A small servo motor drives a carriage through this pinion and an existing rack.

- Rack: module 1, 20°, standard profile. Its pitch line is 12.75 mm from the shaft's axis, and the carriage must move 75.4 mm a turn.
- The middle of the rack's width lies 16.4 mm in front of the motor's mounting face.
- Shaft: 4.99 mm across, 24 mm long from the face, with a flat 2 mm from the axis over its outer 15 mm.
- Keep clear of the motor's pilot, which stands 2 mm out of the face, and don't pass the shaft's end.
- Peak torque 0.4 N m, both ways. Dry room.
- The machine builder must be able to remove and refit it with a hand tool.
- 1,500 a year.

A travel of 75.4 mm at module 1 means 24 teeth, whose pitch radius is 12 mm. The rack's line is at 12.75, so the teeth are shifted outwards by 0.75. Any metric module 1 hob cuts them. The outside becomes 27.5 mm, with 0.25 mm of clearance at the rack's root. The shift leaves tooth tips only 0.3 mm wide.

C45 is strong enough: 0.4 N m is 33 N on teeth 14 mm wide. Blank and bore are turned in one chucking, then the teeth are hobbed on the bore, so they run true. The part is blackened.

An M4 set screw bears on the shaft's flat. The hub is 20.6 across but only 4.2 long, too short for that thread, so the screw goes through a tooth gap at mid-width. The hole is wider than the gap and takes up to about 4 mm of width from each of the two flanks beside it, which this load allows. The hub ends 5.2 mm before the motor's face, clear of the pilot.

The part in build123d (millimetres):

```python
"""Pinion. The set screw lies along +x, in a tooth gap.

z = 0 is the outer end, 23.4 mm in front of the motor's mounting face, and z runs towards the motor.
"""

import math
from build123d import *

LEAD_IN = 0.3
SHAFT_D = 5
M4 = 4
TEETH, PRESSURE_ANGLE, BACKLASH = 24, 20, 0.08
MODULE, SHIFT = 1, 0.75  # the hobs are metric, and the shift gives 24 teeth their outside of 27.5
PINION_D = MODULE * (TEETH + 2 + 2 * SHIFT)
FACE_W = 14
HUB_D = 20.6
HUB_L = 4.2
TOOTH_CHAMFER = 0.4
HUB_BLEND = 0.8
SET_SCREW_SINK = 5.4
UP = (Align.CENTER, Align.CENTER, Align.MIN)


def turned(u, v, angle):
    a = math.radians(angle)
    return u * math.cos(a) - v * math.sin(a), u * math.sin(a) + v * math.cos(a)


def rims(part, z, diameter):
    """The round edges of that diameter about the axis, at height z."""
    return [e for e in part.edges().filter_by(GeomType.CIRCLE) if abs(e.radius - diameter / 2) < 1e-4 and (e.arc_center - Vector(0, 0, z)).length < 1e-4]


def tooth_gap():
    """The gap between two involute teeth, about +x."""
    pitch_r, alpha = MODULE * TEETH / 2, math.radians(PRESSURE_ANGLE)
    base, root, past = pitch_r * math.cos(alpha), pitch_r - (1.25 - SHIFT) * MODULE, PINION_D / 2 + 0.2
    involute = lambda r: math.tan(math.acos(base / r)) - math.acos(base / r)
    half = lambda r: math.degrees(((math.pi / 2 - 2 * SHIFT * math.tan(alpha)) * MODULE + BACKLASH) / (2 * pitch_r) - involute(pitch_r) + involute(r))
    flank = [turned(r, 0, half(r)) for r in (root + (past - root) * (k / 7) ** 1.5 for k in range(8))]
    with BuildSketch() as gap:
        with BuildLine():
            Line((root, 0), flank[0])
            Spline(*flank)
            Polyline(flank[-1], (past + MODULE, 0))
            mirror(about=Plane.XZ)
        make_face()
        fillet([v for v in gap.vertices() if abs(v.X - flank[0][0]) < 1e-6], 0.3 * MODULE)
    return gap.sketch


with BuildPart() as pinion:
    Cylinder(PINION_D / 2, FACE_W, align=UP)
    chamfer(pinion.edges().filter_by(GeomType.CIRCLE), TOOTH_CHAMFER)
    Cylinder(HUB_D / 2, FACE_W + HUB_L, align=UP)
    fillet(rims(pinion, FACE_W, HUB_D), HUB_BLEND)
    Hole(SHAFT_D / 2)
    chamfer(rims(pinion, 0, SHAFT_D) + pinion.edges().group_by(Axis.Z)[-1], LEAD_IN)
    with BuildSketch(), PolarLocations(0, TEETH):
        add(tooth_gap())
    extrude(amount=FACE_W, mode=Mode.SUBTRACT)
    with Locations(Plane(origin=(PINION_D / 2, 0, FACE_W / 2), z_dir=(1, 0, 0))):
        CounterSinkHole(M4 / 2, SET_SCREW_SINK / 2, PINION_D / 2, counter_sink_angle=90)

result = pinion.part
```
